The rear idler of each rubber track turns on a fixed axle that slides fore and aft to tension the track. Two a robot, 80 a year.

Take the idler's middle plane as datum. The idler has two 6004 bearings (20 mm bore, 12 mm wide) with their outer faces 36 mm to each side. A retaining cap with an M8 screw goes on the outboard end and must leave the bearings 0.3 mm of float. Inboard, the axle is fixed for good in a 26.2 mm hole in a 6 mm sliding foot of wear steel, whose outer face is 88 mm from datum.

An M12 tension rod runs fore and aft across the axle's centreline, 68 mm inboard of datum. A spring round it, 27 mm outside, pushes the axle rearward; on the other side the rod's head must be able to pull it. The track's worst pull is 2,600 N forward. Mud and disinfectant get everywhere.

I weld the axle to its hard foot, so I keep to S355: it welds with preheat and is strong enough. It is turned, then milled and cross-drilled. Zinc flake follows, because plating could embrittle the foot. The 20 mm journal is masked: about 0.01 mm of flake a side would fill its 0.02 mm of clearance, and the bearings would no longer slide on.

The thinnest section under load is the step beside the inboard bearing: 2,600 N × 36 mm = 94 Nm on 20 mm, or 120 MPa. Behind it a 26 mm collar gives the bearing its shoulder.

The spring needs a flat face, so the inboard end is a 40 mm boss, 38 mm long, with two flats 28 mm apart. At that spacing each flat is 28.6 mm wide, just enough for the 27 mm spring. The opposite flat meets the rod's head. A 13 mm cross hole lets the rod slide.

A 26 mm spigot enters half the foot's thickness and centres the weld. The outer end stands 0.3 mm proud of the bearing, so the cap stops on the axle.

The model, in CadQuery:

```python
"""Idler axle. Welded into its foot. The spring bears on one flat, and the tension rod passes through"""

import cadquery as cq

lead = 0.5  # lead-in chamfer
hull_half = 220
track_x = 315
hub_half = 36
wheel_bearing = (20, 42, 12, 27)  # 6004: bore, outside, width, inner ring
collar_d = 26
axle_end = hub_half + 0.3  # the cap bottoms on the axle and leaves the bearings this end float
wear_t = 1
foot_t = 6
idler_boss_d = 40
idler_boss_l = 38
idler_flats = 28
rod_d = 12
rod_out = 27

# Collar and 6004 seats; the inner rings stand still and slide on, with anti-corrosion paste.
seat = wheel_bearing[0] - 0.02

root = hull_half + wear_t + foot_t - track_x
sole, top = root - foot_t / 2, root + idler_boss_l
spigot_r = (idler_flats - 2) / 2

axle = (
    cq.Workplane("XZ")
    .moveTo(0, sole)
    .lineTo(spigot_r - lead, sole)
    .lineTo(spigot_r, sole + lead)
    .lineTo(spigot_r, root)
    .lineTo(idler_boss_d / 2, root)
    .lineTo(idler_boss_d / 2, top - 1)
    .lineTo(idler_boss_d / 2 - 1, top)
    .lineTo(collar_d / 2, top)
    .lineTo(collar_d / 2, -hub_half - lead)
    .lineTo(collar_d / 2 - lead, -hub_half)
    .lineTo(seat / 2, -hub_half)
    .lineTo(seat / 2, axle_end - 1)
    .lineTo(seat / 2 - 1, axle_end)
    .lineTo(0, axle_end)
    .close()
    .revolve(360, (0, 0, 0), (0, 1, 0))
)

# the two flats, fore and aft
axle = axle.intersect(cq.Workplane("XY").box(idler_flats, 2 * idler_boss_d, 2 * hull_half))

axle = axle.faces(">Z").workplane(origin=(0, 0, axle_end)).hole(8, 20)

rod_hole = (
    cq.Workplane("YZ")
    .center(0, hull_half + rod_out - track_x)
    .circle((rod_d + 1) / 2)
    .extrude(idler_flats, both=True)
)

result = axle.cut(rod_hole)
```
